Five thin toothed carriers hold the wafers between two lapping plates. They roll inside this gear, which drives them from outside at 17 rpm.

Datum: the spindle's axis and the seat on the bowl that carries the gear.

- Carriers: 114 teeth, module 2, 20°, 0.2 mm thick, centred 200 mm out. They lie on the lower plate, 610 mm across, whose face is 12 mm above the seat.
- Seat: 656 to 690 mm across, with twelve M6 threads on a 672 mm circle, the first at 15°. Two 6 mm dowels, at 90° and 270° on that circle, stand 10 mm proud.
- A fixed skirt outside is 715 mm inside.

For unloading, bowl and gear sink 20 mm and the carriers slide out over the gear. It can also rise 5 mm.

Load: about 67 N per carrier, which then buckles. Alumina slurry everywhere. Sixty a year; spares must interchange.

Carriers of 114 teeth on a 200 mm orbit need a pitch radius of 314 mm: 314 internal teeth of module 2. The tips stand at 312 mm, 7 mm clear of the lower plate.

A carrier only 0.2 mm thick presses with up to 67 / 0.2 = 335 N per millimetre of tooth width, in alumina. So the gear is 42CrMo4, turned from a rolled ring, toothed and nitrided; the seat is ground last.

It is 20 mm high. At work it stands 8 mm above the plate's face, which keeps the carriers in mesh; sunk by 20 mm, its top is 12 mm below that face. The M6 heads lie 0.5 mm under the surface, out of the carriers' way.

The 690 mm outside leaves 28.5 mm of rim behind the teeth. One dowel has a round hole, the other a slot pointing at it. The slot takes up errors in their distance, so any spare fits.

CAD program (CadQuery, mm):

```python
"""Ring gear."""

from math import acos, cos, degrees, pi, radians, sin, tan
import cadquery as cq

SLIP = 0.02
DOWEL_SLOT = 1  # the slot for the second of two dowels is so much longer than the dowel is thick
EDGE = 0.5
CLEAR = {6: 6.6}
SINK = {6: (11, 6.5)}  # counterbores


def polar(r, angle):
    return r * cos(radians(angle)), r * sin(radians(angle))


def circle_of(count, r, start=0):
    return [polar(r, start + 360 * k / count) for k in range(count)]


BACKLASH = 0.2
RING_DOWELS = circle_of(2, 336, 90)
RING_DOWEL = 6
LAP_MODULE = 2
RING = 314
TEETH_H = 20
RING_D = 690
RING_SCREWS = circle_of(12, 336, 15)


def teeth(module, count):
    """The opening of an internal gear of 20 degrees, with a gap on +X. Each root is one arc through the clearance."""
    pitch, angle = module * count / 2, radians(20)
    base = pitch * cos(angle)
    low, high = pitch - module, pitch + module
    trough, crest = low, high + module / 4
    thick = pi * module / 2 + BACKLASH / 2

    def flank(r, k, side):
        lean = acos(base / r)
        return polar(r, 360 * k / count + side * degrees(thick / (2 * pitch) + tan(angle) - angle - tan(lean) + lean))

    arcs = []
    for k in range(count):
        arcs += [
            [flank(low, k, -1), flank(pitch, k, -1), flank(high, k, -1)],
            [flank(high, k, -1), polar(crest, 360 * k / count), flank(high, k, 1)],
            [flank(high, k, 1), flank(pitch, k, 1), flank(low, k, 1)],
            [flank(low, k, 1), polar(trough, 360 * (k + 0.5) / count), flank(low, k + 1, -1)],
        ]
    return cq.Wire.assembleEdges(
        [cq.Edge.makeThreePointArc(*[cq.Vector(*p) for p in points]) for points in arcs]
    )


opening = cq.Workplane("XY").add(teeth(LAP_MODULE, RING)).toPending().extrude(TEETH_H)

result = (
    cq.Workplane("XY")
    .circle(RING_D / 2)
    .extrude(TEETH_H)
    .faces("|Z")
    .edges()
    .chamfer(EDGE)
    .faces(">Z")
    .workplane()
    .pushPoints(RING_SCREWS)
    .cboreHole(CLEAR[6], *SINK[6])
)

# A reamed hole for the first dowel; for the second a slot that points at it, and takes up the error in their distance.
result = (
    result.faces(">Z")
    .workplane()
    .pushPoints(RING_DOWELS[:1])
    .hole(RING_DOWEL)
    .faces(">Z")
    .workplane()
    .pushPoints(RING_DOWELS[1:])
    .slot2D(RING_DOWEL + DOWEL_SLOT, RING_DOWEL + SLIP, 90)
    .cutThruAll()
)

result = result.cut(opening)
```
